- The first reduction of a servo's gear train, 5.1:1, driven by the motor pinion.
- Motor pinion: 10 teeth, module 0.3, 20°, profile shift +0.42; 9.15 mm between the axes; up to 28,200 rpm and 18 mN·m.
- The wheel drives a hardened steel pinion on its own axis: 12 teeth, module 0.3, shift +0.5. That pinion's lower end is turned down to 4.02 mm for a length of 1.0 mm, with its teeth still standing, and the wheel must sit there and pass on 0.09 N·m.
- Datum: the pinion's lower end face. The gear deck lies 0.4 mm below it, the deck's 6 mm bush, on the same axis, 0.1 mm below it, the next wheel 1.4 mm above it. A fixed pedestal stands 8.0 mm from the axis.
- Greased, in a closed case.
- 50,000 a year.

The ratio and the centre distance settle the teeth: 51 of module 0.3, with a shift of −0.42 to match the pinion. The tip diameter is then 15.65 mm, which passes the pedestal by about 0.2 mm.

Tooth load is small. 18 mN·m at 1.5 mm is 12 N, and on a face of 0.9 mm that is 45 MPa before the form factor. So the height between deck and next wheel sets the thickness, and 0.9 mm leaves 0.5 mm below, or 0.2 mm over the bush, and 0.4 mm above.

I turn it from 42CrMo4, broach the hole and hob the teeth. The hole has the pinion's own tooth shape, cut off at 4.0 mm. The hard stub is 0.02 mm larger, so it presses itself in, and the teeth carry the torque. A lead-in of 0.3 mm starts it straight. The backlash of 0.06 mm is taken off this wheel, because play in the fastest stage hardly reaches the output.

The model, in build123d:

```python
"""First wheel, drawn upside down: z = 0 is its upper face, 1.0 mm above the datum, where the pinion enters."""

import math
from build123d import *

STAGES = [(0.3, 10, 51, 0.42, 0.06), (0.3, 12, 49, 0.5, 0.03), (0.3, 12, 49, 0.5, 0.02), (0.4, 13, 42, 0.4, 0.02)]
PINIONS = [(module, pinion, shift, 0.0) for module, pinion, _, shift, _ in STAGES]
WHEELS = [(module, wheel, -shift, backlash) for module, _, wheel, shift, backlash in STAGES]
PRESSURE_ANGLE = 20
SOCKET_LEAD_IN = 0.3
SMALL_STUB_D = 4.0
SMALL_PILOT = 3.1
FIRST_WHEEL_T = 0.9
BASE = (Align.CENTER, Align.CENTER, Align.MIN)


def polar(radius, angle):
    return radius * math.cos(angle), radius * math.sin(angle)


def tip_diameter(gear):
    module, teeth, shift, _ = gear
    return module * (teeth + 2 + 2 * shift)


def flank(gear, tip_d=None):
    """Radius and half the tooth's angle at the root, and at the foot, middle and tip of the involute."""
    module, teeth, shift, backlash = gear
    pressure = math.radians(PRESSURE_ANGLE)
    base, root = module * teeth / 2 * math.cos(pressure), module * (teeth / 2 - 1.25 + shift)
    foot, tip = max(base, root), (tip_d or tip_diameter(gear)) / 2
    at_base = (math.pi / 2 + 2 * shift * math.tan(pressure) - backlash / module) / teeth + math.tan(pressure) - pressure
    rolls = [(r, math.acos(min(1, base / r))) for r in (root, foot, (foot + tip) / 2, tip)]
    return [(r, at_base - math.tan(roll) + roll) for r, roll in rolls]


def gear_face(gear):
    """An involute gear with a tooth on +x."""
    root, foot, middle, tip = flank(gear)
    pitch, edges = 2 * math.pi / gear[1], []
    for tooth in range(gear[1]):
        at = lambda point, side, on=0: polar(point[0], (tooth + on) * pitch + side * point[1])
        for side in (-1, 1):
            edges.append(Edge.make_three_point_arc(at(foot, side), at(middle, side), at(tip, side)))
            if foot[0] > root[0]:
                edges.append(Edge.make_line(at(root, side), at(foot, side)))
        edges.append(Edge.make_three_point_arc(at(tip, -1), at(tip, 0), at(tip, 1)))
        edges.append(Edge.make_three_point_arc(at(root, 1), at(root, 0, 0.5), at(root, -1, 1)))
    return Face(Wire(edges))


def socket_outline(gear, tip_d):
    """The corners of a broached hole that takes a gear's teeth up to tip_d."""
    points = list(dict.fromkeys(flank(gear, tip_d)))
    tooth = [(r, -half) for r, half in points] + points[::-1]
    return [polar(r, 2 * math.pi * k / gear[1] + half) for k in range(gear[1]) for r, half in tooth]


def socket_face(outline, pilot_d):
    with BuildSketch() as socket:
        Polygon(*outline, align=None)
        Circle(pilot_d / 2)
    return socket.sketch


gear = WHEELS[0]
thickness = FIRST_WHEEL_T
socket = socket_outline(PINIONS[1], SMALL_STUB_D)
pilot_d = SMALL_PILOT

with BuildPart() as wheel:
    extrude(gear_face(gear), amount=thickness, dir=(0, 0, 1))
    extrude(socket_face(socket, pilot_d), amount=thickness, mode=Mode.SUBTRACT)
    Cone(pilot_d / 2 + SOCKET_LEAD_IN, pilot_d / 2, SOCKET_LEAD_IN, align=BASE, mode=Mode.SUBTRACT)

result = wheel.part
```
